- Sits on the pin of a lifting arm's elbow and passes a locknut's force through the lower fork plate to a taper roller bearing.
- Heights from the plate's underside, upward: plate 0 to 16 mm, with a 60 mm bore; a rotary seal for a 60 mm shaft, 17.5 to 25.5; the bearing cone's back at 26.75.
- Pin: 49.98 mm. Its M50 × 1.5 thread begins 3 mm below the plate and ends 16 mm below it; the nut is 11 mm high and 70 mm across.
- The nut must set the bearing, and not clamp the plate.
- Sideways force from pin to plate: 16 kN at the rated load, 42 kN with a snagged hook.
- The seal's lip turns on this piece by hand, up to 137° each way.
- 200 needed yearly.

For the nut to set the bearing, its force has to go past the plate. So the sleeve slides in the plate's bore and sticks out 2 mm below. That makes it 28.75 mm long, from the cone's back to the nut, and still gives the nut 10 of its 11 mm on the thread.

The outside is 59.96 mm: 0.04 under the plate's bore, so that it moves when the nut is turned, and the right size for the seal's lip. The bore is 50.02, 0.04 over the pin. Looser fits would show as play at the end of the arm.

Turned from C45 tube, it carries the worst 42 kN over 60 × 16 mm of plate at 44 MPa. Chamfers of 0.8 mm at all four edges lead it past the seal's lip and onto the pin.

CAD program (build123d, mm):

```python
"""Elbow sleeve. z = 0 is its lower end, on the nut, 2 mm below the plate's underside.

FORK_BELOW, HUB_FOOT and ELBOW_NUT_Z count from a level 122 mm above that underside.
"""

from build123d import *

FORK_BELOW = -106
ELBOW_GAP = 1.5
HUB_FOOT = FORK_BELOW + ELBOW_GAP
ELBOW_BEARING = (50, 90, 21.75, 17)  # 30210: bore, outside, width, width of the cup
ELBOW_SEAL = (60, 90, 8)
ELBOW_SEAT = 31
FORK_T = 16
ELBOW_NUT_Z = FORK_BELOW - FORK_T - 2
SLEEVE_L = HUB_FOOT + ELBOW_SEAT - ELBOW_BEARING[2] - ELBOW_NUT_Z


def outline(*corners, plane=Plane.XY):
    """A sketch through corners (x, y), or (x, y, radius) where the corner is rounded."""
    with BuildSketch() as sketch:
        Polygon(*[c[:2] for c in corners], align=None)
        for x, y, radius in (c for c in corners if len(c) == 3):
            fillet(sketch.vertices().sort_by_distance((x, y, 0))[0], radius)
    return plane * sketch.sketch


def section(*corners):
    """The half section of a turned piece through (diameter, z), or (diameter, z, chamfer)."""
    points, drawn = [Vector(c[0] / 2, c[1]) for c in corners], []
    for k, (corner, point) in enumerate(zip(corners, points)):
        beside = (points[k - 1], points[(k + 1) % len(points)])
        drawn += [point + (other - point).normalized() * corner[2] for other in beside] if len(corner) == 3 else [point]
    return outline(*[(p.X, p.Y) for p in drawn], plane=Plane.XZ)


def ring_section(bore, outside, length, edge=0.5):
    return section((bore, 0, edge), (outside, 0, edge), (outside, length, edge), (bore, length, edge))


with BuildPart() as sleeve:  # slides in the lower fork plate, so that the nut sets the bearings
    revolve(ring_section(ELBOW_BEARING[0] + 0.02, ELBOW_SEAL[0] - 0.04, SLEEVE_L, 0.8), Axis.Z)

result = sleeve.part
```
